A stepper motor with a roller on its shaft pulls film off a reel. It hangs on the rear of an upright machine plate, with its shaft parallel to that plate. Datum: the centre of the motor's mounting face; z points along the shaft, y toward the plate.
- NEMA 23 motor: 56.4 mm square, 56 mm long behind its face, spigot 38.1 mm, four screws on a 47.14 mm square.
- The plate's surface is at y = 57.15 mm. It can be tapped where you like, but screws must be reachable with the motor fitted.
- The feed roller, 40 mm across, begins at z = 7 mm.
- A pinch lever turns on an M6 shoulder screw along z, 24 mm below the shaft at y = 32 mm.
- Loads: 1.2 N m peak torque, about 63 N on the roller from the pinch, about 30 N on the lever's pivot.
- 40 a year.

Motor shaft and pinch pivot must stay parallel, or the film runs off sideways. So both sit in one web of one piece, an angle milled from solid S235 with the motor's seat bored afterwards. Bending would leave the angle less exact.

The web is 62 mm wide and 6 mm thick, which leaves 1 mm to the roller. It has a 38.2 mm bore for the spigot, four M5 threads for the motor and an M6 thread for the pivot.

The foot is 12 mm thick and lies against the plate. It runs back beside the motor to z = −86 mm, with about 17 mm between them. Its two 6.6 mm holes are at −64 and −76 mm, behind the motor's rear end at −56 mm, so a key reaches the screws with the motor in place. The inside corner has R8.5.

CAD program (FreeCAD, mm):

```python
"""Feed bracket. Its origin is on the feed motor's face; x is up, y toward the plate."""

import FreeCAD as App
import Part
from FreeCAD import Vector


def grid(us, vs):
    return [(u, v) for u in us for v in vs]


def both(size):
    return -size, size


CLEAR = {3: 3.4, 4: 4.5, 5: 5.5, 6: 6.6, 8: 9, 10: 11, 12: 13.5, 16: 17.5}
MID_X = -265
STEPPER_SEAT = 38.2
STEPPER_HOLES = grid(both(23.57), both(23.57))
WEB_T = 6
STRIP_T = 0.3
STRIP_X = -302
FEED_W = -190
FEED_D = 40
PINCH_D = 24
FEED_V = -16
FEED_X, PINCH_X = STRIP_X - (FEED_D + STRIP_T) / 2, STRIP_X + (PINCH_D - STRIP_T) / 2
PINCH_PIVOT = -24
FEED_SCREWS = grid((-92, -80), [FEED_W])
ALONG_Y = Vector(0, 1, 0)
ORIGIN = [(0, 0)]


def block(xs, ys, zs):
    size = [abs(b - a) for a, b in (xs, ys, zs)]
    return Part.makeBox(*size, Vector(min(xs), min(ys), min(zs)))


def disc(d, z0, z1, at=ORIGIN):
    return [Part.makeCylinder(d / 2, abs(z1 - z0), Vector(x, y, min(z0, z1))) for x, y in at]


def stepper_seat():
    """NEMA 23 mount in a web."""
    return disc(STEPPER_SEAT, 0, WEB_T) + disc(5, 0, WEB_T, STEPPER_HOLES)


wall = MID_X - FEED_X
bracket = block(both(31), (-31, wall), (0, WEB_T))
bracket = bracket.fuse(
    block(both(31), (wall - 12, wall), (FEED_SCREWS[0][0] - FEED_V - 10, 0))
).removeSplitter()
corner = [e for e in bracket.Edges if e.CenterOfMass.distanceToPoint(Vector(0, wall - 12, 0)) < 0.01]
bracket = bracket.makeFillet(8.5, corner)

holes = stepper_seat()
holes += disc(6, -WEB_T, WEB_T, [(PINCH_PIVOT, PINCH_X - FEED_X)])
holes += [
    Part.makeCylinder(CLEAR[6] / 2, 12, Vector(0, wall - 12, v - FEED_V), ALONG_Y)
    for v, _ in FEED_SCREWS
]
bracket = bracket.cut(holes)

result = bracket
Part.show(result)
```
